A gantry beam rests on an upright plate at the left side of a cutting table, and this part joins them. Datum: the upright's inner face and middle, at its top edge; x toward the table's middle, y rearward.

- Upright: x = -15 to 0, with M8 threads in its top edge at x = -7.5, y = -82, -22, 52 and 128. It ends at y = 200.
- Beam: lies on top from y = -95 to -15, with its end at x = -50. Slots for M8 nuts run along its underside at y = -75 and -35. The beam's underside is 15 above the upright.
- Braces below: M6 threads at x = 30 and 60, y = 160, in a web 12 thick and 105 long; and one at x = -39, y = -55.
- Behind the beam, cables rise outside x = -32.

It carries about 500 N down and a corner moment of 90 N m. 200 a year.

The gap between upright and beam is 15, so this is a flat plate of that thickness, milled from 6061 tooling plate in one set-up.

The beam covers several of the screws that go down into upright and brace. All seven of those are therefore countersunk; an M8 head takes 5 mm and leaves 10 under it. Four plain 9 mm holes take the beam's bolts from below, at x = 28 and -35, so they grip on both sides of the upright.

The outline follows the neighbours. Under the beam it is a seat of 92 x 80 that reaches the beam's end. Behind the beam the outer edge steps in to x = -20, which leaves 12 mm to the cables. At the rear a wing widens to x = 105, over the full length of the inner brace. The two inside corners have 8 mm radii, which suit the cutter and spread the stress where the plate changes width.

The model, in CadQuery:

```python
"""Left saddle."""

import cadquery as cq

CLEARANCE = {3: 3.4, 4: 4.5, 5: 5.5, 6: 6.6, 8: 9.0, 12: 13.5}
COUNTERSINK = 2.24  # head of ISO 10642 over its thread
PROFILE_W = 80
SLOTS_NARROW = (-20, 20)
BEAM_FRONT = -95
BEAM_BACK = BEAM_FRONT + PROFILE_W
BEAM_SLOTS_Y = [BEAM_FRONT + PROFILE_W / 2 + s for s in SLOTS_NARROW]
UPRIGHT_T = 15
UPRIGHT_HALF = 200
SADDLE_T, SADDLE_IN, SADDLE_WAIST, SADDLE_SEAT, SADDLE_KNEE, SADDLE_BOLTS = 15, 105, (-42, 20), 50, 52, (-28, 35)
SADDLE_SCREWS = (-82, -22, 52, 128)
GUSSET_T = 12
GUSSET_SCREWS = (30, 60)
GUSSET_Y = UPRIGHT_HALF - PROFILE_W / 2
BEAM_GUSSET_Y = BEAM_FRONT + PROFILE_W / 2
BEAM_GUSSET_SCREW = 24

INTO_GUSSETS = [(-d, GUSSET_Y) for d in GUSSET_SCREWS] + [(UPRIGHT_T + BEAM_GUSSET_SCREW, BEAM_GUSSET_Y)]


def saddle():
    """Drawn with x outward from the upright's inner face; mirrored for the left side, x runs toward the table's middle.
    The beam's seat lies on the upright and the outer brace (gusset); the rear wing reaches in over the inner one."""
    inner, outer = SADDLE_WAIST
    nooks = (outer, BEAM_BACK), (inner, SADDLE_KNEE)
    outline = [
        (inner, BEAM_FRONT),
        (SADDLE_SEAT, BEAM_FRONT),
        (SADDLE_SEAT, BEAM_BACK),
        nooks[0],
        (outer, UPRIGHT_HALF),
        (-SADDLE_IN, UPRIGHT_HALF),
        (-SADDLE_IN, GUSSET_Y - GUSSET_T),
        nooks[1],
    ]
    nook_edges = [cq.selectors.NearestToPointSelector((x, y, SADDLE_T / 2)) for x, y in nooks]
    plate = (
        cq.Workplane("XY")
        .polyline(outline)
        .close()
        .extrude(SADDLE_T)
        .edges(nook_edges[0] + nook_edges[1])
        .fillet(8)
    )
    plate = (
        plate.faces(">Z")
        .workplane(origin=(0, 0, 0))
        .pushPoints([(UPRIGHT_T / 2, y) for y in SADDLE_SCREWS])
        .cskHole(CLEARANCE[8], COUNTERSINK * 8, 90)
        .pushPoints(INTO_GUSSETS)
        .cskHole(CLEARANCE[6], COUNTERSINK * 6, 90)
        .pushPoints([(x, y) for x in SADDLE_BOLTS for y in BEAM_SLOTS_Y])
        .hole(CLEARANCE[8])
    )
    return plate.mirror("YZ")


result = saddle()
```
